- A spacer that carries a robot's outer beam from its core bar. Nine stand in a row, and each beam bears a guide rail, so the spacing must be equal everywhere.
- The two upright faces are 50 mm apart and overlap by 65 mm in height.
- Datum: lower edge of that overlap. Two M10 screws cross the gap at 24 and 52 mm above it.
- Load: 1.5 kN downward on the outer beam, 78 mm from the core bar's face.
- High vacuum; nothing may flake off.
- 270 a year.

Only one size is critical: the length of 50 mm between the two faces. Sawing would not hold it, so each tie is milled to length from 6061. It stays bare, as an anodised layer is porous and would give off water in the vacuum.

The rest is a plain block, 40 mm along the beam and 50 high, which sits inside the 65 mm overlap. Two 11 mm holes, 28 mm apart, let the long M10 screws through, so the tie needs no threads.

The joint must not open under load. The bending moment is 1,500 N x 78 mm = 117 N m, or about 8 MPa at the block's edge. Two stainless screws at some 18 kN each press the faces together with about 20 MPa, so they stay shut. By friction they hold about 4.3 kN against sliding, nearly three times the load.

The model, in CadQuery:

```python
"""Beam tie."""

import cadquery as cq

CLEARANCE = {3: 3.4, 4: 4.5, 5: 5.5, 6: 6.6, 8: 9, 10: 11, 12: 13.5, 16: 17.5}
BEAM_Y = 310
CORE_W = 50
CORE_Y = 185
CORE_OUT = CORE_Y + CORE_W / 2
SIDE_W = 50
SIDE_IN = BEAM_Y - SIDE_W
TIE_Z = [1994, 2022]
TIE_W = 40
TIE_H = 50


def make_beam_tie(reach):
    """Lying: z runs out from the core bar's face, and y is the height, with y = 0 at 38 mm above the datum.
    reach is where the outer beam's face lies, measured like CORE_OUT from the robot's middle."""
    return (
        cq.Workplane("XY")
        .box(TIE_W, TIE_H, reach - CORE_OUT, centered=(True, True, False))
        .faces(">Z")
        .workplane()
        .rarray(1, TIE_Z[1] - TIE_Z[0], 1, 2)
        .hole(CLEARANCE[10])
    )


result = make_beam_tie(SIDE_IN)
```
